Four points near the top of a tank let a crane lift a complete 2450 kg transformer, and two of them may have to take it all, 12 kN each upward. Every point sits on a vertical wall directly under a 10 mm rim that projects 65 mm, between two lid nuts 79 mm apart and 36 or 37 mm out from the wall. A loop of 20 mm rope is slipped on from below, its legs leading outward past the rim's edge, and must not fall off when slack; 1200 are needed a year, for outdoor use.

The rope comes from below and pulls up, so the hook is a plate with a throat that opens downward. It is laser cut from 15 mm S235, which fits between the nuts with a rope leg on each side, then welded to wall and rim and painted.

The throat is 24 mm wide with 11 mm corner radii, close to the rope's own curve. Its seat lies 20 mm under the rim, and the outer tip hangs 42 mm lower, which keeps the loop from sliding outward.

The throat alone does not hold a slack loop. A tip only 22 mm long would stop it sliding outward, but a rope that sinks 22 mm would be out, and there would be no room for a hole below the rope. So the tip is 20 mm longer than that, and tip and back each have an 8 mm hole 52 mm under the rim, 73 and 20 mm from the wall. A cord tied through both shuts the mouth under the rope. It must be tied at every lift: without it the loop can still fall out.

Pulled straight up with 12 kN at the throat's middle, the strip above it sees about 90 MPa near the inner corner, without help from the rim. But the rim's edge turns the legs about 45° outward. With 12 kN in them the strip alone would see about 265 MPa, above the 235 MPa at which S235 yields, so it needs the rim's help. Welded to the rim along both sides for the full 65 mm, and with 40 mm of the rim's width at work, it sees about 125 MPa. The lift still needs a proof test. The back runs 140 mm down the wall to spread the moment in the weld.

The legs bend round the rim's edge. That is the weak spot: slings need edge guards there.

The rope also bends round the throat's own edges, which would cut it if they were left square from the laser. They are rounded to 5 mm on both faces before the hook is welded on; the stresses above include the tenth or so that this adds. The rounding runs on along the whole free outline, and the tip's corners have 12 mm radii so that it stays smooth there.

The part in CadQuery (millimetres):

```python
"""Lifting hook. Its back is on the wall at x = 0 and its top under the rim at y = 0."""

import cadquery as cq

TANK_X = 675
TANK_T = 5
INNER_X = TANK_X - TANK_T
RIM_W = 70
LID_X = INNER_X + RIM_W
HOOK_T = 15
HOOK_H = 140
HOOK_REACH = 88
HOOK_RISE = 18
HOOK_TIP = 62
HOOK_TIP_R = 12
HOOK_THROAT = (34, 58)
HOOK_SEAT = 20
HOOK_EDGE_R = 5
CORD_HOLE_D = 8
CORD_HOLES = [(20, -52), (73, -52)]


rim, (near, far) = LID_X - TANK_X + 2, HOOK_THROAT

# (x, y) or (x, y, corner radius)
corners = [(0, 0), (rim, 0), (rim, HOOK_RISE), (HOOK_REACH, HOOK_RISE, HOOK_RISE), (HOOK_REACH, -HOOK_TIP, HOOK_TIP_R), (far, -HOOK_TIP, HOOK_TIP_R),
           (far, -HOOK_SEAT, 11), (near, -HOOK_SEAT, 11), (near, -HOOK_TIP - 8, 20), (8, -HOOK_H), (0, -HOOK_H)]

result = cq.Workplane("XY").polyline([corner[:2] for corner in corners]).close().extrude(HOOK_T)

for x, y, r in (corner for corner in corners if len(corner) == 3):
    result = result.edges(cq.selectors.NearestToPointSelector((x, y, HOOK_T / 2))).fillet(r)

# Rounded for the rope: from the seat's edge on each face, the fillet runs on along the whole free outline
for z in (0, HOOK_T):
    result = result.edges(cq.selectors.NearestToPointSelector(((near + far) / 2, -HOOK_SEAT, z))).fillet(HOOK_EDGE_R)

# A cord through these holes shuts the mouth under the rope
result = result.cut(cq.Workplane("XY").pushPoints(CORD_HOLES).circle(CORD_HOLE_D / 2).extrude(HOOK_T))
```
